- Holds an optical encoder's lamp and lens on one side of a spinning glass disc, and its sensor board on the other.
- Datum: end face of the motor's bracket pad, on the shaft axis; depths run away from the motor, x toward the lamp.
- Pad: rim 64.8 h7, 2 mm high, true to the shaft; three M2.5 threads at radius 27.5 mm, at 0, 115 and 245°.
- Disc: 32 mm across, 11 to 12 mm deep, already on the shaft when this part is fitted. Its hub, 15 mm across, starts 4.5 mm deep.
- Lamp (4.7 mm can, 2.7 mm long) and lens (7 mm) on an axis at x = 13 mm, lens seat 5.1 mm beyond the lamp's flange. Lamp leads pass at x = 19, y = ±1.27 mm.
- Board: 46 mm across, near face 14.8 mm deep, located and screwed at radius 20 mm.
- Up to about 95 °C; 60,000 a year.

The disc is on the shaft first, so the carrier has to come in from the side. I make it a C: a 46 mm drum with a 1.7 mm wall, cut away beyond x = -12.5 mm. A round opening in its floor clears the disc by 0.6 mm when the carrier stands 9 mm out of place. It goes down over the disc there, then slides home.

Two hooks at ±45° stop against the pad's rim and so centre it; three feet, 2.2 mm thick, take the screws.

The floor ends 4.2 mm deep, 0.3 mm short of the hub. A barrel through it holds lamp and lens in one line, with steps for both.

Three cored posts take tapping screws for the board, and two more end in 1.6 mm pilots that locate it.

PPS with 40% glass suits the heat, creeps little and expands much like aluminium, so the optics stay in place. One moulding gives every seat without machining.

CAD program (build123d, mm):

```python
"""Encoder carrier. Stands on the bracket's pad (z = 0) and reaches away from the motor toward -z, so a depth of 4.2 is z = -4.2. Holds lamp and lens on one side of the disc and the board on the other; it is open toward -x"""

import math
from build123d import *

PLATE_HEAD = 2.5
PLATE_T = 1.5
COVER_H = 21.5
Z_PLATE = PLATE_HEAD
Z_COVER = Z_PLATE + PLATE_T
Z_BRACKET = Z_COVER + COVER_H
PAD_D = 64.8
PAD_H = 2
Z_PAD = Z_BRACKET - PAD_H
BOARD_T = 1.6
Z_STUB = 14
DISC = (12, 32, 1)
HUB_STOP = 2.5
Z_DISC = Z_STUB - HUB_STOP
TRACK_R, ARRAY, MASK, DISC_GAP = 13, (5, 0.9), (4.4, 1.1), 0.8
Z_ARRAY = Z_DISC - DISC_GAP - MASK[1] - ARRAY[1]
HEAD_SLIDE = 9
HEAD_OPEN = -12.5
CARRIER_D, CARRIER_WALL, CARRIER_FLOOR, FOOT_T = 46, 1.7, (-4.2, -2.6), 2.2
CARRIER_H = round(Z_PAD - Z_ARRAY, 3)
FOOT_R, FOOT_W, FOOT_ANGLES, HOOK, HOOK_ANGLES = 27.5, 6.5, (0, 115, 245), (1.8, 5, 1.6), (-45, 45)
POST_R, POST_ANGLES, PILOT_ANGLES, BOARD_PILOT = 20, (30, 105, 255), (70, 320), 1.6
LAMP, LAMP_LEADS, LAMP_PITCH = (4.7, 2.7), 19, 2.54  # TO-46
LENS, LENS_RIM, LENS_SEAT = (7, 2.7), 0.9, -7.7  # the lamp's chip lies in its focus; its beam of 6.4 covers the mask, within 0.3 degrees
CLEAR = {2.5: 2.9, 3: 3.4, 4: 4.5}


def turned(point, angle):
    """A point, with whatever follows its x and y, turned about the axis."""
    c, s = round(math.cos(math.radians(angle)), 12), round(math.sin(math.radians(angle)), 12)
    return (point[0] * c - point[1] * s, point[0] * s + point[1] * c, *point[2:])


def polar(radius, angle):
    return turned((radius, 0), angle)


POSTS, BOARD_PILOTS = [polar(POST_R, a) for a in POST_ANGLES], [polar(POST_R, a) for a in PILOT_ANGLES]


def outline(corners, plane=Plane.XY):
    """A sketch through corners (x, y) or (x, y, radius)."""
    with BuildSketch(plane) as sketch:
        Polygon(*[c[:2] for c in corners], align=None)
        for x, y, radius in (c for c in corners if c[2:] and c[2]):
            fillet(sketch.vertices().sort_by_distance((x, y, 0))[0], radius)
    return sketch.sketch


def section(corners):
    """Half a section (radius, z), to be revolved."""
    return outline(corners, Plane.XZ)


UP, DOWN = (Align.CENTER, Align.CENTER, Align.MIN), (Align.CENTER, Align.CENTER, Align.MAX)

out, (under, over) = CARRIER_D / 2, CARRIER_FLOOR
inner, mouth = out - CARRIER_WALL, LENS_SEAT - LENS_RIM - 0.4
with BuildPart() as carrier:
    revolve(section([(out, -FOOT_T), (out - 0.03, 0), (inner + 0.05, 0), (inner, over, 0.5), (0, over), (0, under), (inner - 0.05, under, 0.5),
                     (inner + 0.08, -CARRIER_H), (out - 0.15, -CARRIER_H)]), Axis.Z)
    # the way of the disc, when the head is slid back and lifted off
    extrude(section([(HEAD_OPEN, 0), (HEAD_OPEN, -FOOT_T), (HEAD_OPEN + 0.2, -CARRIER_H), (-CARRIER_D, -CARRIER_H), (-CARRIER_D, 0)]), amount=out, both=True, mode=Mode.SUBTRACT)
    with Locations((-HEAD_SLIDE, 0)):
        Hole(DISC[1] / 2 + 0.6)
    # three feet, and two arms whose hooks bear on the rim of the bracket's pad and so centre the head
    with BuildSketch():
        for angles, reach, wide in ((FOOT_ANGLES, FOOT_R, FOOT_W), (HOOK_ANGLES, PAD_D / 2 + HOOK[0], HOOK[1])):
            with Locations([Rot(0, 0, a) * Pos(reach, 0) for a in angles]):
                Rectangle(reach - out + 1, wide, align=(Align.MAX, Align.CENTER))
        with Locations([polar(FOOT_R, a) for a in FOOT_ANGLES]):
            Circle(FOOT_W / 2)
            Circle(CLEAR[2.5] / 2, mode=Mode.SUBTRACT)
    extrude(amount=-FOOT_T)
    with Locations([Rot(0, 0, a) * Pos(PAD_D / 2, 0) for a in HOOK_ANGLES]):
        Box(*HOOK, align=(Align.MIN, Align.CENTER, Align.MIN))
    # posts for the board's screws, and two with a pilot for it
    with Locations([(*at, under) for at in POSTS]):
        Cone(2.35, 2.5, CARRIER_H + under, align=DOWN)
    with Locations([(*at, -CARRIER_H) for at in POSTS]):
        Cone(0.92, 0.82, CARRIER_H + under - 0.5, align=UP, mode=Mode.SUBTRACT)
    with Locations([(*at, under) for at in BOARD_PILOTS]):
        Cone(1.65, 1.8, CARRIER_H + under, align=DOWN)
    with Locations([(*at, -CARRIER_H) for at in BOARD_PILOTS]):
        Cylinder(BOARD_PILOT / 2, BOARD_T + 0.6, align=DOWN)
    chamfer(carrier.edges().group_by(Axis.Z)[0], 0.3)
    # the barrel of lamp and lens
    with Locations((TRACK_R, 0, under)):
        Cone(4.6, 4.7, under - mouth, align=DOWN)
    with Locations((TRACK_R, 0, mouth)):
        for d, end in ((LENS[0] + 0.1, LENS_SEAT), (LENS[0] - 0.6, over - LAMP[1]), (LAMP[0] + 0.1, 0)):
            Cylinder(d / 2, end - mouth, align=UP, mode=Mode.SUBTRACT)
    with Locations([(LAMP_LEADS, way * LAMP_PITCH / 2) for way in (-1, 1)]):
        Hole(1 / 2)

result = carrier.part
```
